Under the tilt housing of a chair built 50,000 times a year, a coil spring 52 mm across and 36 mm inside pushes up against a 4 mm steel floor with as much as 2.7 kN, around an M8 bolt that slides through a 12.3 mm hole in that floor. The spring must stay centred, the bolt must not rub on the hole's steel edge, and fingers must not reach the coils above the cup-shaped hand knob, 60 mm in diameter, that surrounds the spring's lower part. Measured down from the floor's underside, the knob's rim moves between 7 and 25.5 mm as it is adjusted and as the seat rocks.

One PP moulding does all three jobs, with walls of about 1.5 mm.

A spigot 12 mm across stands 2.5 mm up into the floor's hole and guides the bolt in an 8.8 mm bore. Below it a flat disc lies between spring and floor. The spring's end covers about 1,100 mm², so 2.7 kN presses the disc with 2.4 MPa, which PP bears. A short neck, 52.6 mm inside, centres the spring.

The wall then steps out to a skirt 62.4 mm inside, which clears the knob by 1.2 mm all round. The skirt ends 26 mm below the floor, so it still laps the rim by 0.5 mm at the knob's lowest place. The step lies 4.5 mm down, clear of the rim at its highest. The skirt opens by about 0.8 degrees to leave the mould.

The model, in CadQuery:

```python
"""Spring shroud."""

import math
import cadquery as cq

SPRING_D = 52
SHROUD_T = 1.5
SHROUD_H = 26
SPIGOT_D = 12
KNOB_D = 60


def tan(degrees):
    return math.tan(math.radians(degrees))


def turned(profile):
    """A solid about z from corners (radius, z, fillet)."""
    points = [corner[:2] for corner in profile]
    sketch = cq.Sketch().polygon(points + points[:1])
    for x, z, *radius in profile:
        if radius:
            sketch = sketch.vertices(cq.selectors.NearestToPointSelector((x, z, 0))).fillet(radius[0]).reset()
    return cq.Workplane("XZ").placeSketch(sketch).revolve(360, (0, 0, 0), (0, 1, 0))


# Laps over the knob's rim; its neck centres the spring, and its spigot guides the bolt through the housing's floor
r, neck, t, lean = KNOB_D / 2 + 1.2, SPRING_D / 2 + 0.3, SHROUD_T, SHROUD_H * tan(0.7)

result = turned([(4.4, -t), (neck, -t), (neck + 0.1, -3 * t, 1), (r, -3 * t, 0.5), (r + lean, -SHROUD_H), (r + lean + t, -SHROUD_H), (r + t, -2 * t, 2),
                 (neck + t + 0.1, -2 * t, 0.5), (neck + t, 0, 1.5), (SPIGOT_D / 2, 0), (SPIGOT_D / 2, 2.5), (4.4, 2.5)])
```
